1,500 a year: the front bearing of the half-shaft that holds our breaker's trip latch. The shaft turns 20° at each trip, 10,000 times, in a vented outdoor box.

Measure from the front face of the mechanism's front plate, which is 5 mm thick and has an 18 mm hole for this bearing. Behind that face:
- the shaft's 14 mm collar ends at 23 mm;
- its ground 11.96 mm journal starts at 25 mm, after an undercut;
- a finger on the shaft runs alongside, 17 mm off the axis, back to 22 mm;
- the latch presses with 140 N at 55 mm;
- the rear bearing sits at 85 mm.

In front of the face, the shaft's paddle begins at 4 mm. The trip coil presses on it with up to 85 N at 13 mm, and a return spring pulls with 29 N at 19 mm. This bearing also has to stop the shaft from moving backward.

The journal can only be ground behind the finger, so it starts 25 mm behind the plate's face. A bush in the plate itself wouldn't reach it. This bearing is a sleeve 35.1 mm long that carries its 12 mm bore at the far end, from 23.1 to 32.1 mm.

In front of that the sleeve is opened to 15 mm, which clears the 14 mm collar. The step between the two bores stops the collar after 0.1 mm, and so locates the shaft.

Taken at their worst together, the three forces put about 74 + 148 + 53 = 275 N on the bearing. Over 12 x 7.1 mm of journal that is 3.2 MPa, little for phosphor bronze on a steel journal.

An 18.04 mm seat is pressed into the plate up to a 24 mm flange, 3 mm thick, which leaves 1 mm to the paddle. The bore lies 18 mm behind the plate, so the press fit can't tighten it. The sleeve is turned from bar and reamed.

The model, in OpenSCAD:

```openscad
// Trip bearing. Pressed into the front plate; it carries the trip half-shaft behind the tip of its finger, where the journal can be ground.

$fn = 96;

eps = 0.01;

PLATE_T = 5;
FRONT_PLATE_Y = -52;
REAR_PLATE_Y = 24;
FRONT_FACE = FRONT_PLATE_Y - PLATE_T;
REAR_FACE = REAR_PLATE_Y + PLATE_T;
HALF_D = 12;
TRIP_JOURNAL = [-34, REAR_FACE + 6];

shoulder = FRONT_FACE - TRIP_JOURNAL[0] - 0.1;
foot = shoulder - 9;
top = 3;
lead = 0.4;

module sleeve() {
    difference() {
        rotate_extrude()
            polygon([
                [0, foot],
                [17.5 / 2 - lead, foot],
                [17.5 / 2, foot + lead],
                [17.5 / 2, -PLATE_T],
                [18.04 / 2, -PLATE_T],
                [18.04 / 2, 0],
                [24 / 2, 0],
                [24 / 2, top - lead],
                [24 / 2 - lead, top],
                [0, top]
            ]);
        translate([0, 0, foot - eps])
            cylinder(d = HALF_D, h = top - foot + 2 * eps);
        translate([0, 0, shoulder])
            cylinder(d = 15, h = top - shoulder + eps);
    }
}

sleeve();
```
